Design the carrier of a 250 mm hand lathe chuck, 1,500 a year. Radii run from its axis, depths from its front face; all in mm.

- Jaws at 0, 120 and 240°: 32.97 wide, flank grooves 7.485 to 18.015 deep around a 19 neck, teeth to 30 deep. Each takes 12 kN outward, 58 before the face, against a spiral 28 deep. Guide contact: about 60 long at the widest opening, 5 wide a side.
- Spiral ring: outside 184, 25.55 to 47.55 deep. The first 5 are the spiral, which stays outside R51.7; the 100 bore starts behind it, at 30.55.
- Pinions at 60, 180 and 300°, 56 deep: journal 35.95 at R95 to 122.5, pilot 11.95 at R42.5 to 50.3. An M8 screw from behind holds each, at R103 and 17 sideways.
- Rear cover: spigot 187.99, 6 long; six M10 screws on 206.
- Press-in oiler 8 × 9; badge 31 × 1.

60 mm bar passes through. Chips and coolant.

The jaws decide the material. Tipping is 12 kN × 86 mm = 1,030 N m, which over 60 mm of guide and 5 mm a side peaks at 172 MPa. The ribs are 10.5 mm thick and stand 6 mm out of the slot walls, so they bend at 163 MPa. I use ductile iron, sand cast, rather than grey iron.

The slots are 33 wide and open at both ends, so a T-slot cutter runs through. At 31 deep they break into the gear cavity, where the jaw teeth meet the spiral. The cavity opens to the rear, which keeps the face in one piece. Its hub is 99.97 across for a 0.03 fit, around a 72 bore. Hub and the 188 recess for the cover are turned in one chucking, so that they share an axis.

Pinion seats are bored in from the rim at 36, with 12 mm pilot holes in the hub. The oiler feeds a drilled way that opens at R55, just outside the hub, and spinning carries the oil outward over the spiral. One, two or three dots mark the slots.

CAD program (FreeCAD, mm):

```python
"""Body."""

import FreeCAD as App
import Part
from FreeCAD import Vector
from math import radians, tan

BODY_D, BODY_L, BORE_D, BODY_CHAMFER, EDGE = 250, 82, 72, 1.5, 1
CAVITY_D, FLOOR, HUB_D, HUB_END, RECESS_D, RECESS = 186, 25.5, 100, 66, 188, 7  # gear cavity, hub and the mount's recess
HUB_FOOT_D, HUB_FOOT_H = 102, 4  # the scroll's journal ends here
JAW_ANGLES, PINION_ANGLES = (0, 120, 240), (180, 300, 60)
SLOT_W, SLOT_DEPTH, RIB_GAP, RIB_TOP, RIB_BOTTOM = 33, 31, 21, 7.5, 18
PINION_DEPTH, PINION_D, MOUTH_D = 56, 36, 42
PILOT_D, PILOT_FLOOR = 12, 41  # pilot seat in the hub
BADGE_D, BADGE_T, BADGE_R, BADGE_PLAY = 31, 1, 88, 0.4
OILER_D = 8
OILER_L = 9
OILER_DEPTH, OILER_ANGLE, OILER_POINT = 16, 90, 118
OIL_WAY_D, OIL_OUTLET_D, OIL_AT = 7, 5, 55  # the oil comes out beside the hub, and spinning carries it out over the spiral
BOLT_D = 10
BOLT_PCD = 206
BOLTS = 6
BOLT_START = 30
BOLT_TAP_DRILL, BOLT_TAPPED, BOLT_DRILLED = 8.5, 24, 29
FIT = 0.03
DRILL_POINT = 140
MARK_D, MARK_DEPTH, MARK_PITCH, MARK_AT = 4, 0.3, 7, 115  # one, two or three dots pair each master jaw with its slot
GROOVE_AT = 103
STUD_D = 8
STUD_AT, STUD_TAP_DRILL, STUD_TAPPED, STUD_DRILLED = (GROOVE_AT, 17), 6.8, 13.5, 36


def mirrored(half):
    """A whole outline from its half on the +y side."""
    return half + [(x, -y) for x, y in reversed(half)]


def turned(profile):
    """A solid of revolution about Z from (radius, z) corners."""
    points = [Vector(r, 0, z) for r, z in profile]
    face = Part.Face(Part.makePolygon(points + points[:1]))
    return face.revolve(Vector(0, 0, 0), Vector(0, 0, 1), 360)


def drilled(d, depth, point=DRILL_POINT):
    """A blind hole down from z = 0 that ends in the drill's point."""
    return turned([(0, 0), (0, -depth - d / 2 / tan(radians(point / 2))), (d / 2, -depth), (d / 2, 0)])


def tapped(d, depth, tap_drill, drill_depth):
    """A tapped hole up from the back of the body, on the Z axis."""
    thread = Part.makeCylinder(d / 2, depth, Vector(0, 0, -depth))
    hole = drilled(tap_drill, drill_depth).fuse(thread)
    return hole.rotated(Vector(0, 0, 0), Vector(1, 0, 0), 180).translated(Vector(0, 0, -BODY_L))


def radial(tool, depth):
    """The tool laid down at this depth, its Z pointing out through the rim along +X."""
    return tool.rotated(Vector(0, 0, 0), Vector(0, 1, 0), 90).translated(Vector(0, 0, -depth))


def around(tool, angle):
    """The tool turned about the chuck's axis."""
    return tool.rotated(Vector(0, 0, 0), Vector(0, 0, 1), angle)


def marks(angle, start):
    """Places along the slot of the dots of the jaw at this angle, from the outermost inward."""
    return [start - k * MARK_PITCH for k in range(JAW_ANGLES.index(angle) + 1)]


rim, bore, hub, cavity, c = BODY_D / 2, BORE_D / 2, (HUB_D - FIT) / 2, CAVITY_D / 2, BODY_CHAMFER
body = turned([(bore + EDGE, 0), (rim - c, 0), (rim, -c), (rim, c - BODY_L), (rim - c, -BODY_L), (RECESS_D / 2 + EDGE, -BODY_L),
               (RECESS_D / 2, EDGE - BODY_L), (RECESS_D / 2, RECESS - BODY_L), (cavity, RECESS - BODY_L), (cavity, -FLOOR), (HUB_FOOT_D / 2, -FLOOR),
               (HUB_FOOT_D / 2, -FLOOR - HUB_FOOT_H), (hub, -FLOOR - HUB_FOOT_H), (hub, 2 * EDGE - HUB_END), (hub - EDGE, -HUB_END),
               (bore + EDGE, -HUB_END), (bore, EDGE - HUB_END), (bore, -EDGE)])
slot_outline = mirrored([(0, SLOT_W / 2 + EDGE), (EDGE, SLOT_W / 2), (RIB_TOP, SLOT_W / 2), (RIB_TOP, RIB_GAP / 2),
                         (RIB_BOTTOM, RIB_GAP / 2), (RIB_BOTTOM, SLOT_W / 2), (SLOT_DEPTH, SLOT_W / 2)])
slot_points = [Vector(0, y, -depth) for depth, y in slot_outline]
slot = Part.Face(Part.makePolygon(slot_points + slot_points[:1])).extrude(Vector(rim + 1, 0, 0))
seat = turned([(0, hub + EDGE), (PINION_D / 2, hub + EDGE), (PINION_D / 2, rim - (MOUTH_D - PINION_D) / 2), (MOUTH_D / 2 + 1, rim + 1),
               (0, rim + 1)])
pilot = drilled(PILOT_D, cavity - PILOT_FLOOR).translated(Vector(0, 0, cavity))
stud_hole = tapped(STUD_D, STUD_TAPPED, STUD_TAP_DRILL, STUD_DRILLED).translated(Vector(*STUD_AT, 0))
bolt_hole = tapped(BOLT_D, BOLT_TAPPED, BOLT_TAP_DRILL, BOLT_DRILLED).translated(Vector(BOLT_PCD / 2, 0, 0))
oiler_seat = drilled(OILER_D, OILER_L + 3, OILER_POINT).translated(Vector(0, 0, rim + 1))
oil_way = drilled(OIL_WAY_D, rim - OIL_AT, OILER_POINT).translated(Vector(0, 0, rim))
oil_outlet = drilled(OIL_OUTLET_D, FLOOR - OILER_DEPTH).rotated(Vector(0, 0, 0), Vector(1, 0, 0), 180).translated(Vector(OIL_AT, 0, -FLOOR))
mark = drilled(MARK_D, MARK_DEPTH)
badge = Part.makeCylinder((BADGE_D + BADGE_PLAY) / 2, BADGE_T, Vector(BADGE_R, 0, -BADGE_T))

for a in JAW_ANGLES:
    body = body.cut(around(slot, a))
for a in JAW_ANGLES:
    for x in marks(a, MARK_AT):
        body = body.cut(around(mark.translated(Vector(x, 0, -SLOT_DEPTH)), a))
for a in PINION_ANGLES:
    body = body.cut(around(radial(seat, PINION_DEPTH), a)).cut(around(radial(pilot, PINION_DEPTH), a))
for a in PINION_ANGLES:
    body = body.cut(around(stud_hole, a))
for k in range(BOLTS):
    body = body.cut(around(bolt_hole, BOLT_START + k * 360 / BOLTS))
for tool in (radial(oiler_seat, OILER_DEPTH), radial(oil_way, OILER_DEPTH), oil_outlet):
    body = body.cut(around(tool, OILER_ANGLE))
body = body.cut(around(badge, PINION_ANGLES[0]))

result = body.removeSplitter()
Part.show(result)
```
